- Carries two motors, one above and one below, at the end of a drone's arm, with their two controllers.
- Datum: where the rotor axis crosses the arm's axis; x points outward.
- Arm: carbon tube, 50 mm outside, ending at x = -120, with a 5.2 mm vertical hole at x = -165 that sets the roll.
- The rotor axis leans 4° toward the aircraft. Motor feet sit 33 mm either way along it: four M5 on 118 × 47 mm, a 23.9 mm spigot 3 mm long, and leads 42 mm outward.
- Controller boards, 120 × 53 mm, one each side: inner faces at y = ±36, M3 screws at x = -160 and -72, z = ±22. Their gasketed covers end at x = -62, and their 2 mm rims reach z = ±30.5.
- A hose and cables run from the tube into the lower motor.
- Thrust: 480 N. Rain and spray.
- 120,000 a year.

Everything here needs access from the sides, so the mount is an open frame: two decks for the motors, joined by chords to a socket for the tube. At 120,000 a year it is die-cast in A380, with the windows cored from both flanks.

The whole thrust crosses the open bay beside the socket. Its 5.2 mm chords share 480 N across 52 mm, which bends each with about 6.2 N m. With the pull of the arm's moment that makes roughly 26 MPa. At the upper chord's outer end, facing the deck would leave only 2.5–3 mm between x = -68 and -65, where the same sum gives about 75 MPa, nearly half of A380's yield. So the slot between the upper board posts and the bulkhead is filled down to z = 22, which leaves 6 mm and about 20 MPa.

The tube is bonded 70 mm deep, with 0.15 mm of glue a side, and screwed through its hole. A 5 mm bulkhead at x = -62.5 backs the outer edge of the covers' gaskets, and its 34 mm bore lets hose and leads through. At each cover's upper outer corner, though, the faced deck ends at z = 28.3, just below the rim, and for nearly 2 mm the gasket has no metal behind it. Rain could enter there, and the motor's feet need the deck faced that far, so a bead of silicone goes between rim and gasket at each of these corners as the cover is fitted. Posts stand 6 mm out from the flanks for the boards.

Only what must be true is machined: both decks at their 4° lean with their bores, the socket and the threads.

The model, in FreeCAD:

```python
"""Motor mount."""

import FreeCAD as App
import Part
from FreeCAD import Vector
from math import cos, radians, sin, tan

BOTH = (1, -1)
DRAFT = 1
PITCH = {3: 0.5, 5: 0.8}  # ISO 261 coarse threads
TUBE_D = 50
TUBE_GRIP = 70
GLUE_GAP = 0.15
CABLE_BORE = 44
TUBE_SCREW = 45
POD_LEAN, DECK_Z, DECK_HALF, DECK_STOCK = 4, 33, 64, 0.8
MOUNT_L, MOUNT_W, MOUNT_H, MOUNT_WALL, MOUNT_CHORD = 190, 60, 62, 3, 5.2
MOTOR_SCREWS, PILOT_BORE, LEAD_HOLE, LEAD_HOLE_D = (118, 47), 24, (42, 0), 16  # a key reaches the screws past the bell
BULKHEAD_T = 5
BULKHEAD_BORE = 34
ESC_X = -126
ESC_L = 128
ESC_SCREWS = [(x, z) for x in (-34, 54) for z in (-22, 22)]
ESC_STAND = 6
X, Y, Z = Vector(1, 0, 0), Vector(0, 1, 0), Vector(0, 0, 1)
LEAN = App.Placement(Vector(), App.Rotation(Y, -POD_LEAN))


def pos(x=0, y=0, z=0):
    return App.Placement(Vector(x, y, z), App.Rotation())


def grid(width, depth):
    return [(i * width / 2, j * depth / 2) for i in BOTH for j in BOTH]


def outline(points, z, inset=0, r=0):
    """A closed wire at a height, set in from anticlockwise (x, y) points, with its corners rounded."""
    corners = []
    for a, b, c in zip([points[-1]] + points[:-1], points, points[1:] + points[:1]):
        n1 = Vector(a[1] - b[1], b[0] - a[0], 0).normalize()
        n2 = Vector(b[1] - c[1], c[0] - b[0], 0).normalize()
        inward = (n1 + n2) * (1 / (1 + n1.dot(n2)))
        turn = 1 if n1.cross(n2).z > 0 else -1
        corner_r = r or (0 if turn > 0 else 0.01)  # the draft opens the inward corners into cones
        corner = Vector(b[0], b[1], z)
        if corner_r:
            centre = corner + inward * (turn * corner_r)
            reach = turn * corner_r - inset
            middle = Vector(inward).normalize()
            corners.append([centre - n * reach for n in (n1, middle, n2)])
        else:
            corners.append([corner + inward * inset])
    edges = []
    for corner, following in zip(corners, corners[1:] + corners[:1]):
        if len(corner) == 3:
            edges.append(Part.Arc(*corner).toShape())
        edges.append(Part.LineSegment(corner[-1], following[0]).toShape())
    return Part.Wire(edges)


def oblong(width, depth, x, y):
    return [(x - width / 2, y - depth / 2), (x + width / 2, y - depth / 2),
            (x + width / 2, y + depth / 2), (x - width / 2, y + depth / 2)]


def pad(points, z0, z1, draft, r=0):
    """A prism on an outline at z0, narrowing by the draft toward z1."""
    inset = abs(z1 - z0) * tan(radians(draft))
    return Part.makeLoft([outline(points, z0, 0, r), outline(points, z1, inset, r)], True, True)


def post(d, z0, z1, at=Vector(), along=Z, draft=DRAFT):
    """A round boss or pocket, d across at z0 and narrowing by the draft toward z1."""
    return Part.makeCone(d / 2, d / 2 - (z1 - z0) * tan(radians(draft)), z1 - z0, at + along * z0, along)


def hole(place, d, depth, tap=0):
    """A hole that goes down the z of a place; tap: the thread's length."""
    r = (d - PITCH[d]) / 2 if tap else d / 2
    tool = Part.makeCylinder(r, depth, Vector(), -Z)
    tool = tool.fuse(Part.makeCone(r, 0, 0.6 * r, Vector(0, 0, -depth), -Z))
    if tap:
        tool = tool.fuse(Part.makeCylinder(d / 2, tap, Vector(), -Z))
    return tool.removeSplitter().transformed(place.toMatrix())


MOUNT_SCREWS = [App.Placement(Vector(TUBE_GRIP - MOUNT_L - TUBE_SCREW, 0, k * MOUNT_H / 2), App.Rotation(X, 90 - 90 * k))
                for k in BOTH]


def tube_seat():
    """The bonded seat of an arm tube with its lead-in."""
    r = TUBE_D / 2 + GLUE_GAP
    mouth = Vector(-MOUNT_L, 0, 0)
    return Part.makeCylinder(r, TUBE_GRIP, mouth, X).fuse(Part.makeCone(r + 0.4, r, 0.4, mouth, X))


BULKHEAD_X = ESC_X + ESC_L / 2 - 0.5  # under the outer rims of the controllers' housings


def deck_place(up):
    return LEAN * App.Placement(Vector(), App.Rotation(X, 90 - 90 * up)) * pos(0, 0, DECK_Z)


def esc_place(up):
    """The rim of a controller's housing on the mount's flank, z outward."""
    return App.Placement(Vector(ESC_X, up * MOUNT_W / 2, 0), App.Rotation(X, -90 * up))


def leaning(points):
    """Turns (x, z) points with the decks."""
    turned = [LEAN.multVec(Vector(x, 0, z)) for x, z in points]
    return [(p.x, p.z) for p in turned]


def mount_outline():
    deck_z = DECK_Z + DECK_STOCK
    deck = leaning([(-DECK_HALF, -deck_z), (DECK_HALF, -deck_z), (DECK_HALF, deck_z), (-DECK_HALF, deck_z)])
    bay_end, half = BULKHEAD_X - 7, MOUNT_H / 2
    return [(-MOUNT_L, -half), (bay_end, -half), *deck, (bay_end, half), (-MOUNT_L, half)]


def arm_bay():
    """The opening between the tube's mouth and the bulkhead, where the upper deck's rib juts into its corner."""
    x0, x1 = MOUNT_WALL + 0.4 - MOUNT_L, BULKHEAD_X - BULKHEAD_T / 2
    half = MOUNT_H / 2 - MOUNT_CHORD
    rib_x, rib_z = leaning([(-MOTOR_SCREWS[0] / 2 - 5, DECK_Z - 8)])[0]
    slope = tan(radians(POD_LEAN))
    return [(x0, -half), (x1, -half), (x1, rib_z + (x1 - rib_x) * slope), (rib_x, rib_z),
            (rib_x - (half - rib_z) * slope, half), (x0, half)]


def motor_bay():
    """The opening between the decks, with a rib left under each pair of motor screws."""
    wall = MOUNT_WALL + 0.4
    end = DECK_HALF - wall
    rib_x, rib_z = MOTOR_SCREWS[0] / 2 - 5, DECK_Z - 8
    bulkhead = BULKHEAD_X + BULKHEAD_T / 2
    lean = radians(POD_LEAN)

    def roof(x):
        return DECK_Z - wall - (MOUNT_CHORD - wall) * (end - x) / (2 * end)

    def side(k):
        return [((bulkhead + k * rib_z * sin(lean)) / cos(lean), k * rib_z), (-rib_x, k * rib_z), (-rib_x, k * roof(-rib_x)),
                (rib_x, k * roof(rib_x)), (rib_x, k * rib_z), (end, k * rib_z)]

    return leaning(side(-1) + side(1)[::-1])


def mount_casting():
    """A frame between the two motor decks, with the tube's socket at its inner end."""
    socket_end = TUBE_GRIP + MOUNT_WALL - MOUNT_L
    half = pad(mount_outline(), 0, MOUNT_W / 2, 0.6, 3)
    for opening in (arm_bay(), motor_bay()):
        half = half.cut(pad(opening, MOUNT_W / 2, 0, DRAFT))
    features = [Part.makeBox(socket_end - 2 + MOUNT_L, MOUNT_H - 2, 12, Vector(1 - MOUNT_L, 1 - MOUNT_H / 2, 0))]
    for x, z in ESC_SCREWS:
        features.append(post(8.4, 0, MOUNT_W / 2 + ESC_STAND, Vector(ESC_X + x, z, 0)))
        features.append(pad(oblong(8, 6, ESC_X + x, z * 1.13), 0, MOUNT_W / 2 - 0.2, DRAFT))
    features.append(pad(oblong(6, 5, BULKHEAD_X - 4.5, 24.5), 0, MOUNT_W / 2 - 0.2, DRAFT))  # backs the upper chord where the deck's facing thins it
    half = half.multiFuse(features).removeSplitter()
    frame = half.fuse(half.mirror(Vector(), Z)).removeSplitter()
    frame = frame.transformed(App.Placement(Vector(), App.Rotation(X, 90)).toMatrix())

    socket = Part.makeCylinder((TUBE_D + 7) / 2, socket_end - 1 + MOUNT_L, Vector(1 - MOUNT_L, 0, 0), X)
    frame = frame.fuse(socket).removeSplitter()
    frame = frame.cut(tube_seat())
    frame = frame.cut(post(CABLE_BORE, TUBE_GRIP - MOUNT_L, socket_end, Vector(), X, 3))
    return frame.cut(post(BULKHEAD_BORE, BULKHEAD_X - BULKHEAD_T, BULKHEAD_X + BULKHEAD_T, Vector(), X, 3))


def deck_holes(up):
    deck = deck_place(up)
    return [hole(deck, PILOT_BORE, 6), hole(deck * pos(*LEAD_HOLE), LEAD_HOLE_D, 6),
            *[hole(deck * pos(*p), 5, 11.5, 10) for p in grid(*MOTOR_SCREWS)]]


def mount_holes():
    return [*[hole(p, 5, 11, 9) for p in MOUNT_SCREWS],
            *[hole(esc_place(up) * pos(x, z, ESC_STAND), 3, 10, 8) for up in BOTH for x, z in ESC_SCREWS]]


part = mount_casting()
for up in BOTH:
    facing = Part.makeBox(2 * DECK_HALF + 7, 2 * MOUNT_W, 5, Vector(-DECK_HALF - 2, -MOUNT_W, 0))
    part = part.cut(facing.transformed(deck_place(up).toMatrix()))
    for tool in deck_holes(up):
        part = part.cut(tool)
for tool in mount_holes():
    part = part.cut(tool)

result = part.removeSplitter()
Part.show(result)
```
